The owner of a small humanoid wants to read its battery voltage on the chest. Design the piece between the chest bracket and the voltmeter module; a single one is needed.

The chest bracket offers a flat upright face 25 mm wide, with one 3.2 mm hole on its centre line, which is your datum. A screw and nut can be reached there from front and back. The voltmeter has two M2 fixing holes, 15 mm to the left and right of the datum and level with it. It stands on nylon posts 4 mm across flats and 10 mm long, tapped M2, and weighs about 3 g. The module's bare solder joints face the bracket, which is metal. Nothing else loads the part.

The meter's holes are wider apart than the bracket, so a cross-bar has to carry them. Laser-cut acrylic, 2 mm thick, is ample for 3 g and puts no more metal behind the solder joints.

The bar is 39 x 12 mm. A 3.2 mm hole in the middle takes one M3 screw into the chest bracket. Two 2.2 mm holes, 30 mm apart, take nylon M2 screws from behind into the posts. Their 4 mm heads begin 13 mm from the centre, 0.5 mm outside the bracket's edge, so the bar still lies flat on the metal. Beyond the heads 2.5 mm of acrylic remains at each end.

With one screw, only the clamping stops the bar from turning. For so light a module I accept that; a knock can be set straight by hand. The corners are rounded to 1 mm.

The model, in CadQuery:

```python
"""Meter carrier."""

import cadquery as cq

BOLT_HOLE = 3.2
CLEAR_T = 2
METER_PLATE = (39, 12, 1)
METER_HOLES = 30
METER_HOLE = 2.2

METER_SCREWS = [(-METER_HOLES / 2, 0), (METER_HOLES / 2, 0)]

length, width, corner_radius = METER_PLATE

carrier = (
    cq.Workplane("XY")
    .box(length, width, CLEAR_T, centered=(True, True, False))
    .edges("|Z")
    .fillet(corner_radius)
    .faces(">Z")
    .workplane(origin=(0, 0, CLEAR_T))
    .hole(BOLT_HOLE)
    .faces(">Z")
    .workplane(origin=(0, 0, CLEAR_T))
    .pushPoints(METER_SCREWS)
    .hole(METER_HOLE)
)

result = carrier
```
